The thigh cuff of a powered leg brace needs a stiff shell that passes the knee drive's force to the thigh. A soft liner lies inside; the leg enters from behind.

Datum: cuff centre; x toward the other leg, y backward, z along the thigh.

- Frame bar, face at x = −118: M4 threads at (y, z) = (1.8, −27.1), (−2.0, −3.4), (−10.8, 52.0).
- Front saddle, face at y = −75.5: M4 threads at x = ±7.5, z = −44 and 6.5.
- Two 20 mm straps are riveted on the outer side at y = 27, z = 54 and −27.
- Their fastening tabs take two 4 mm rivets each, at (x, y) = (51, −55) and (59, −44), near z = 30 and −51.
- Two elastic bands, 3 mm thick, close the back. The tabs' rivets hold them between tab and shell; their free ends lap over the shell's tail and stick there with hook-and-loop dots.
- Loads: 250 N per strap, 210 N from the thigh.
- Nothing may stand proud inside.
- 23 a year.

A curved shell at 23 a year rules out a mould. ABS sheet, 3 mm thick, is cut flat, heated and laid over a simple form, then drilled, so the holes don't stretch.

It starts with a short tail behind the leg, wraps the outer side and the front, and stops just past the inner front corner. Most of the back stays open for the leg. The shell is 112 mm tall along the thigh, enough to hold both straps, and its edges run higher on the outer side.

The bar holds it near the straps' rivets, the saddle near their tabs. The straps therefore pull along the sheet rather than bending a free end. One rivet at 250 N bears with about 250 / (4 × (3 − 1.5 / 2)) = 28 MPa, as half the depth of its 1.5 mm countersink doesn't count. ABS yields near 40 MPa.

All thirteen holes are countersunk from inside. The screws' 8.4 mm countersinks are 1.95 mm deep, which suits low heads and leaves 1 mm of straight bore.

CAD program (FreeCAD, mm):

```python
"""Cuff plate. Every screw and rivet in it is countersunk, flush with its inside."""

import math
import FreeCAD as App
import Part
from FreeCAD import Vector

CLEAR = {2: 2.4, 3: 3.4, 4: 4.5, 5: 5.5, 6: 6.6}  # ISO 273 clearance holes
RIVET_HOLE = 4.2
RIVET_SINK = 7.2
LOW_SINK = 8.4
PLATE_OUT = -118
THIGH_BAR_Y = 7.5
WEB_T = 1.5
CUFF_AT, CUFF_LEAN, CUFF_SLOPE = (0, 10, 191), 9, 0.13  # the cuff is cut higher on the outer side
CUFF = [(-116.5, -32, 30), (-48, -74, 50), (36, -74, 24), (84, -12, 30), (68, 58, 50), (-20, 82, 70), (-116.5, 60, 34)]
CUFF_H = 108
CUFF_PLATE_T = 3
CUFF_T = 3
CUFF_SCREWS = [164, 188, 244]
SADDLE_PADS = [(-52, -36), (-1, 14)]
SADDLE_SCREW_X = 7.5
STRAP_Z, STUD_S, STUD_PITCH = (38, -43), 11, 14
TAB_LEAF, TAB_SLIT = 1.5, 0.5  # a tab's two leaves and the slit between them
ANCHOR_Y = 27
TAB_T = 2 * TAB_LEAF + TAB_SLIT


def trace(corners, closed):
    """Lines and arcs through corners (u, v) or (u, v, radius): a list of (start, heading, length, turn in radians)."""
    spots, count, bends = [complex(*c[:2]) for c in corners], len(corners), []
    for k, corner in enumerate(corners):
        before, after = spots[k] - spots[k - 1], spots[(k + 1) % count] - spots[k]
        end = not closed and k in (0, count - 1)
        turn = 0 if end else math.atan2((after / before).imag, (after / before).real)
        radius = corner[2] if len(corner) > 2 and abs(turn) > 0.002 else 0
        bends.append((radius, turn, radius * abs(math.tan(turn / 2))))
    steps = []
    for k in range(count if closed else count - 1):
        way = spots[(k + 1) % count] - spots[k]
        radius, turn, cut = bends[(k + 1) % count]
        straight, way = abs(way) - bends[k][2] - cut, way / abs(way)
        assert straight > -1e-6, f"the radii at {corners[k]} and the next corner overlap by {-straight:.2f}"
        if straight > 1e-6:
            steps.append((spots[k] + way * bends[k][2], way, straight, 0))
        if cut > 1e-9:
            steps.append((spots[(k + 1) % count] - way * cut, way, radius * abs(turn), turn))
    return steps


def on_step(step, s, right=0):
    """The point s along one step of a trace, and so far to its right."""
    start, way, length, turn = step
    swing = complex(math.cos(turn * s / length), math.sin(turn * s / length))
    spot = start + (way * (swing - 1) / 1j * length / turn if turn else way * s) - 1j * way * swing * right
    return spot.real, spot.imag


def on_trace(steps, s, right=0):
    for step in steps[:-1]:
        if s <= step[2]:
            return on_step(step, s, right)
        s -= step[2]
    return on_step(steps[-1], s, right)


def trace_edges(steps, right=0):
    edges = []
    for step in steps:
        a, m, b = [Vector(*on_step(step, step[2] * f, right), 0) for f in (0, 0.5, 1)]
        edges.append((Part.Arc(a, m, b) if step[3] else Part.LineSegment(a, b)).toShape())
    return edges


def toward(a, b, distance):
    way = complex(b[0] - a[0], b[1] - a[1])
    spot = complex(*a[:2]) + way / abs(way) * distance
    return spot.real, spot.imag


def length_of(path):
    return sum(step[2] for step in trace(path, False))


def band(path, inner, outer):
    """The face between two lines beside a path; outer lies to its right."""
    steps, total = trace(path, False), length_of(path)
    start, end = [Part.LineSegment(Vector(*on_trace(steps, s, inner), 0), Vector(*on_trace(steps, s, outer), 0)).toShape() for s in (0, total)]
    return Part.Face(Part.Wire(trace_edges(steps, inner) + [end] + trace_edges(steps, outer)[::-1] + [start]))


def spline(points):
    curve = Part.BSplineCurve()
    curve.interpolate(Points=points, Parameters=[float(k) for k in range(len(points))])
    return curve.toShape()


def wall_along(path, inner, outer, outline):
    """A wall that stands along a path, cut square to its faces to an outline of corners (s along the path, z, radius)."""
    steps, rings = trace(path, False), []
    for t in (inner - 1, outer + 1):
        edges = []
        for step in trace(outline, True):
            count = 3 + round(step[2] / 3)
            flat = [on_step(step, step[2] * k / count) for k in range(count + 1)]
            edges.append(spline([Vector(*on_trace(steps, s, t), z) for s, z in flat]))
        rings.append(Part.Wire(edges))
    return cut_out(band(path, inner, outer), outline, Part.makeLoft(rings, False, True))


def cut_out(plan, outline, knife):
    low, high = min(c[1] for c in outline) - 5, max(c[1] for c in outline) + 5
    wall = plan.translated(Vector(0, 0, low)).extrude(Vector(0, 0, high - low))
    pieces = wall.generalFuse([knife])[0]
    return min(pieces.Solids, key=lambda part: part.BoundBox.ZLength)


def seat(at, way):
    """A place whose z points along way: where a screw's head bears, and the side that the head is on."""
    return App.Placement(Vector(*at), App.Rotation(Vector(0, 0, 1), Vector(*way)))


def on_x(x, spots, way):
    return [seat((x, *spot), (way, 0, 0)) for spot in spots]


def sunk_holes(seats, bore, head, depth, above=1):
    """Holes with a 90 degree countersink that is so far across at each seat."""
    corners = [(0, above), (0, -depth), (bore / 2, -depth), (bore / 2, (bore - head) / 2), (head / 2, 0), (head / 2, above), (0, above)]
    profile = Part.Face(Part.makePolygon([Vector(x, 0, z) for x, z in corners]))
    tool = profile.revolve(Vector(0, 0, 0), Vector(0, 0, 1), 360)
    return [tool.transformed(place.toMatrix()) for place in seats]


def behind(seats, thickness):
    """The seats on the other face of what is so thick."""
    return [place * App.Placement(Vector(0, 0, -thickness), App.Rotation(Vector(1, 0, 0), 180)) for place in seats]


CUFF_PLACE = App.Placement(Vector(*CUFF_AT), App.Rotation(Vector(1, 0, 0), -CUFF_LEAN))
CUFF_SEATS = on_x(PLATE_OUT + CUFF_PLATE_T, [(THIGH_BAR_Y, z) for z in CUFF_SCREWS], 1)
CUFF_FRONT_SEATS = [CUFF_PLACE * seat((way * SADDLE_SCREW_X, CUFF[1][1] + CUFF_PLATE_T / 2, sum(pad) / 2), (0, 1, 0)) for pad in SADDLE_PADS for way in (-1, 1)]
FACET = [toward(CUFF[2], CUFF[3], 13), toward(CUFF[3], CUFF[2], 19)]  # the flat that carries the tabs
CUFF_PLATE_PATH = [toward(CUFF[6], CUFF[5], 54), CUFF[6], *CUFF[:4], toward(CUFF[3], CUFF[4], 24)]
CUFF_FACE = CUFF_PLATE_T / 2 + CUFF_T


def facet_point(s, t):
    return on_trace(trace(FACET, False), s, t)


def on_facet(s, t, z):
    """A place on the cuff's flat: x along the strap, z off the cuff."""
    first, spot, off = Vector(*facet_point(0, 0), 0), Vector(*facet_point(s, t), 0), Vector(*facet_point(0, 1), 0)
    along = Vector(*facet_point(1, 0), 0) - first
    x_dir, z_dir = along - Vector(0, 0, CUFF_SLOPE * along.x), off - first
    origin = spot + Vector(0, 0, z - CUFF_SLOPE * facet_point(s, CUFF_FACE)[0])
    return App.Placement(origin, App.Rotation(x_dir, z_dir.cross(x_dir), z_dir, "ZXY"))


def sloping(path, low, high, radius):
    """The outline of a band round the cuff that falls toward the inner side."""
    steps, total = trace(path, False), length_of(path)
    count = round(total / 22)
    stations = [0.5 + (total - 1) * k / count for k in range(count + 1)]
    # a station in the middle of a straight run is not a corner
    runs, at = [], 0
    for step in steps:
        if not step[3]:
            runs.append((at, at + step[2]))
        at += step[2]
    stations = [s for k, s in enumerate(stations) if k in (0, count) or not any(a <= stations[k - 1] and stations[k + 1] <= b for a, b in runs)]
    edge = lambda z: [(s, z - CUFF_SLOPE * on_trace(steps, s)[0], radius if s in (stations[0], stations[-1]) else 60) for s in stations]
    return edge(low) + edge(high)[::-1]


TAB_PLACES = [on_facet(STUD_S, CUFF_FACE, z) for z in STRAP_Z]
ANCHOR_X = CUFF[0][0] - CUFF_PLATE_T / 2 - WEB_T
ANCHOR_SEATS = on_x(ANCHOR_X, [(ANCHOR_Y, z - CUFF_SLOPE * ANCHOR_X) for z in (0, *STRAP_Z)], -1)  # on the strap's outer face; the first is for a strap drawn alone, and isn't used here
STUD_SEATS = [place * App.Placement(Vector(k * STUD_PITCH, 0, TAB_T), App.Rotation()) for place in TAB_PLACES for k in (0, 1)]
STUD_HEADS, ANCHOR_HEADS = behind(STUD_SEATS, TAB_T + CUFF_FACE + CUFF_PLATE_T / 2), behind(ANCHOR_SEATS[1:], WEB_T + CUFF_PLATE_T)
CUFF_SCREW_HEADS = [CUFF_PLACE.inverse() * place for place in CUFF_SEATS + CUFF_FRONT_SEATS]

plate = wall_along(CUFF_PLATE_PATH, -CUFF_PLATE_T / 2, CUFF_PLATE_T / 2, sloping(CUFF_PLATE_PATH, -CUFF_H / 2 - 2, CUFF_H / 2 + 2, 10))
plate = plate.cut(sunk_holes(CUFF_SCREW_HEADS, CLEAR[4], LOW_SINK, CUFF_PLATE_T + 1))
plate = plate.cut(sunk_holes(STUD_HEADS + ANCHOR_HEADS, RIVET_HOLE, RIVET_SINK, CUFF_PLATE_T + 1))

result = plate
Part.show(result)
```
